This bush carries the lower end of a slowly turning rod magazine on a seabed drill. It sits in a welded steel seat, 80 mm in the bore, 120 outside and 70 high. The magazine's stainless shaft is 59.9 mm in diameter, and a flange of 139.7 mm on it comes to rest 78 mm above the seat's lower end. The shaft itself reaches down to 10 mm above that end.

The load is 10 kN downward when the drill stands, and up to 10 kN sideways when it lies on a rolling deck. Speed is 2 rpm. Seawater gets in everywhere, nobody can grease it, and four are needed a year.

Phosphor bronze runs against stainless steel with only water between them and doesn't swell, so the running clearance stays where it is set.

The sleeve is 60 mm in the bore with a 10 mm wall, and fills the seat from 10 mm up, where the shaft begins. Its 80.1 mm outside gives 0.1 mm of press. That squeezes the bore by roughly 0.07 mm and would eat most of the running play, so the bore is gauged and opened to 60 after fitting.

On top, a flange 116 mm across and 8 thick takes the magazine's weight. Its face has 7,450 mm², so 10 kN is 1.3 MPa. Sideways, 10 kN on 60 × 66 mm is 2.5 MPa. Both are light for bronze at this speed. A chamfer at the mouth clears the corner under the shaft's flange. Turning from bronze tube saves boring out a solid bar.

CAD program (build123d, mm):

```python
"""Journal bush."""

from build123d import *

JOURNAL_D, JOURNAL_SEAT, JOURNAL_L = 60, 80, 70


def outline(points, mode=Mode.ADD):
    """A polygon in the open sketch, whichever way round its points run."""
    turn = sum(a[0] * b[1] - a[1] * b[0] for a, b in zip(points, [*points[1:], points[0]]))
    Polygon(*(points if turn > 0 else points[::-1]), align=None, mode=mode)


def spin(profile):
    """Revolves (diameter, z) points about z, in the open part."""
    with BuildSketch(Plane.XZ, mode=Mode.PRIVATE) as section:
        outline([(d / 2, z) for d, z in profile])
    revolve(section.sketch, Axis.Z)


def turned(profile):
    with BuildPart() as piece:
        spin(profile)
    return piece.part


d = JOURNAL_SEAT + 0.1

result = turned([(JOURNAL_D, 10), (d - 2, 10), (d, 11), (d, JOURNAL_L), (116, JOURNAL_L), (116, JOURNAL_L + 8), (JOURNAL_D + 3, JOURNAL_L + 8), (JOURNAL_D, JOURNAL_L + 6.5)])
```
